On a drone's arm, three motor leads come up through the arm's top wall and turn toward the motor. They need a guide that keeps rain out of the arm.

1. Datum: centre of the hole in the wall's outer face, X toward the motor, Z outward.
2. The hole is 12.6 mm along X by 8 mm, through a 2.8 mm wall.
3. The leads are 1.2 mm thick, side by side at 1.5 mm pitch. They rise at X -0.4 and leave toward the motor at Z 7.8.
4. The motor's turning bell passes at Z 12 from X 9.2 onward. Its fixed seat begins at X 18.
5. The leads will be sealed in with poured compound.
6. Guide and leads must lift out together when the motor is changed. Inside the arm the leads end in a plug of 11.5 x 5.2 mm, which comes out through the hole.
7. Rotor wash and rain; no load beyond the leads' own pull.
8. We need 1,600 a year.

The leads turn a right angle inside the part, so the way through it is an elbow. Sintered PA12 forms that in one piece, without two mould cores that must meet.

A spigot of 12.1 x 7.5 mm drops into the hole with about 0.25 mm to spare on each side. A foot of 15 x 11 x 1 mm covers the hole's edge and gives the sealant a land. Nothing hooks under the wall, so the boot lifts straight out. The plug follows through the hole, but it doesn't pass the boot's throat, so it is soldered on after the leads are threaded through.

The throat is 4.8 x 5.8 mm, room for the compound round three leads that span 4.2 mm. Above it the way bends with a 3.3 mm radius and leaves through a mouth from Z 4.6 to 8.8, which takes the leads at 7.8. The roof is 1.2 mm thick and ends at Z 10, so the bell clears it by 2 mm where the spout reaches X 10.

The part in CadQuery (millimetres):

```python
"""Lead boot."""

import cadquery as cq

TIP_DECK = 2.5
BOOT_WIDTH = 9
BOOT_HEIGHT = 10
BOOT_BACK = 4
BOOT_REACH = 10
BOOT_WALL = 1.2
BOOT_THROAT_WALL = 1.6
BOOT_FOOT = (15, 11, 1)
BOOT_HOLE = (12.4, 7.8)  # nominal size; the moulded wall's draft opens the hole to 12.6 x 8
PRINT_PLAY = 0.3  # taken off the spigot's whole length and width, so 0.15 on each side


def elbow(back, bottom, step, roof, radius, width):
    """A bent block that rises from the bottom and leaves towards +X, with a rounded back corner."""
    return (
        cq.Workplane("XZ")
        .moveTo(-back, bottom)
        .lineTo(back, bottom)
        .lineTo(back, step)
        .lineTo(BOOT_REACH, step)
        .lineTo(BOOT_REACH, roof)
        .lineTo(radius - back, roof)
        .tangentArcPoint((-back, roof - radius), relative=False)
        .close()
        .extrude(width / 2, both=True)
    )


body = (
    elbow(BOOT_BACK, 0, 3.5, BOOT_HEIGHT, 4.5, BOOT_WIDTH)
    .edges()
    .filter(
        lambda e: abs(e.Center().y) > BOOT_WIDTH / 2 - 0.1
        and (e.Center().z > 7 or e.Center().x < 0.1 - BOOT_BACK)
    )
    .fillet(1)
)

foot = cq.Workplane("XY").box(*BOOT_FOOT, centered=(True, True, False)).edges("|Z").fillet(1.5)

spigot = cq.Workplane("XY", origin=(0, 0, -TIP_DECK)).box(
    *[side - PRINT_PLAY for side in BOOT_HOLE], TIP_DECK, centered=(True, True, False)
)

back, roof = BOOT_BACK - BOOT_THROAT_WALL, BOOT_HEIGHT - BOOT_WALL
way = elbow(back, -TIP_DECK, 4.6, roof, 3.3, BOOT_WIDTH - 2 * BOOT_THROAT_WALL)

result = body.union(foot).union(spigot).cut(way)
```
